We need the seat for one half of a linear rail on a robot's floor track. It lies on a welded steel beam, a rectangular tube 100 mm wide with an 8 mm wall and corners of 16 mm radius. Measure from the track's middle, where a like seat for the other half butts against yours; the beam runs 1,725 mm on from there.

The rail is 45 mm wide and ends at 1,477.5. Its M12 screws stand at 90 and then every 105 mm, the last at 1,455, and each clamps 21 mm of rail. A guide block can press down with 29 kN or pull up with 20 kN. All rail seats on the track must end in one plane, although welding bends the beams. 400 a year.

The beam's 8 mm wall is too thin for M12 threads, so the seat must hold them itself. I use flat bar of S235, which welds well, 70 × 20 mm and 1,725 long. At 70 wide it leaves 15 mm of beam on each side for the weld. That is the tube's rounded corner, but 5 mm out from the bar it has dropped only 1.2 mm, so a 5 mm fillet still finds its footing.

Welding comes first. Then 4 mm is milled off the whole top, which brings all the seats into one plane and leaves 16 mm. The 14 holes are tapped right through afterwards, so weld distortion can't shift them. The beam's wall then lies right under the bar, so the 10.2 mm drill must go on through it, 24 mm in all. Without that room, even a tap with a short lead of two threads leaves only 12.5 mm of full thread, and the screw needs 14.

An M12 × 35 screw passes 21 mm of rail and has 14 mm of thread, so it stops 2 mm above the beam. If one screw took the whole 20 kN, some 420 mm² of thread would see 48 MPa. The tightening torque has to suit mild steel, not the screw's own grade.

CAD program (FreeCAD, mm):

```python
"""Far rail bed. The origin is the middle of the 20 mm bar before milling; the track's middle lies at y = -862.5."""

import FreeCAD as App
import Part
from FreeCAD import Vector

TRACK_LENGTH = 3450
TRACK_MIDDLE = 120
BEAM = (100, 400)
RAIL_BED, BED_STOCK = (130, 20), 4  # the stock is milled off after welding; 130 is the width of the other rail's bed, which also carries a gear rack
BED_LENGTH = TRACK_LENGTH / 2  # each bed is two bars, which are milled one after the other
RAIL_PITCH = 105

RAIL_BOLTS = 12, tuple(RAIL_PITCH * k for k in range(-15, 16))
PLAIN_BED = BEAM[0] - 30


def bar_holes(points, sign):
    """The holes of a bed that fall on its near (-1) or far (1) bar, from that bar's middle."""
    return [y - TRACK_MIDDLE - sign * BED_LENGTH / 2 for y in points if sign * (y - TRACK_MIDDLE) > 0]


def bed(width, size, holes):
    bottom, height = -RAIL_BED[1] / 2, RAIL_BED[1] - BED_STOCK
    bar = Part.makeBox(width, BED_LENGTH, height, Vector(-width / 2, -BED_LENGTH / 2, bottom))
    cutters = [Part.makeCylinder(size / 2, height + 2, Vector(0, y, bottom - 1)) for y in holes]
    return bar.cut(cutters)


def make_far_rail_bed():
    size, points = RAIL_BOLTS
    return bed(PLAIN_BED, size, bar_holes(points, 1))


result = make_far_rail_bed()
Part.show(result)
```
